- Holds a floating steel arc shield in the middle of a vacuum interrupter, and is itself part of the vacuum wall.
- Datum: the mid-plane between two ceramic rings, 102 mm outside and 93 mm bore. They are brazed to it from both sides, with their ends 0.35 mm from the datum.
- The arc shield weighs 0.25 kg. It is 86.2 mm across below a shoulder and 87 mm above it; the shoulder must rest 6.25 mm below the datum.
- A filler ring, 88.2 mm outside and 1.2 mm high, lies on the same face round the shield.
- After brazing at 800 °C the shield shrinks about 0.34 mm more on radius than the ceramics, which must not crack.
- Needed: 20,000 a year.

The steel shield will shrink away from the ceramics whatever I do, so the flange has to be the soft member. I make it of 0.5 mm oxygen-free copper, which the furnace anneals, and put a free skirt between the two joints.

The flat rim runs out to 102, level with the ceramics. The skirt drops from it, 91.2 outside and 90.2 inside. That leaves 0.9 to the ceramic's bore and 1.6 to the shield, so it can bend without touching either.

At the foot it turns inward to a bore of 86.4. The shield's 86.2 seat passes through with 0.2 play on diameter, and its shoulder rests on the foot at 6.25 below the datum. The foot also carries the filler ring.

The whole is a shallow dish 7 high with 1 mm inside radii. It is drawn, pierced in the floor and trimmed at the rim.

The model, in build123d:

```python
"""Shield flange. The skirt stands clear of shield and ceramic, and bends as the shield shrinks after brazing."""

from build123d import *

FLANGE_PLAY = 0.2
CERAMIC_D = 102
ARC_SEAT_D = 86.2  # turned true for the flange's bore
FLANGE_T, FLANGE_H, FLANGE_R, SKIRT_D = 0.5, 7, 1, 91.2
FLANGE_BORE = ARC_SEAT_D + FLANGE_PLAY


def drawn_wall(corners, thickness, inside_radius):
    """Half section of a drawn piece, from the corners (r, z) of its middle line."""
    with BuildSketch(Plane.XZ) as section:
        with BuildLine():
            FilletPolyline(*corners, radius=inside_radius + thickness / 2)
        trace(line_width=thickness)
    return section.sketch


skirt, foot = (SKIRT_D - FLANGE_T) / 2, FLANGE_T - FLANGE_H
corners = [(FLANGE_BORE / 2, foot), (skirt, foot), (skirt, 0), (CERAMIC_D / 2, 0)]
with BuildPart() as flange:
    revolve(drawn_wall(corners, FLANGE_T, FLANGE_R), Axis.Z)

result = flange.part
```
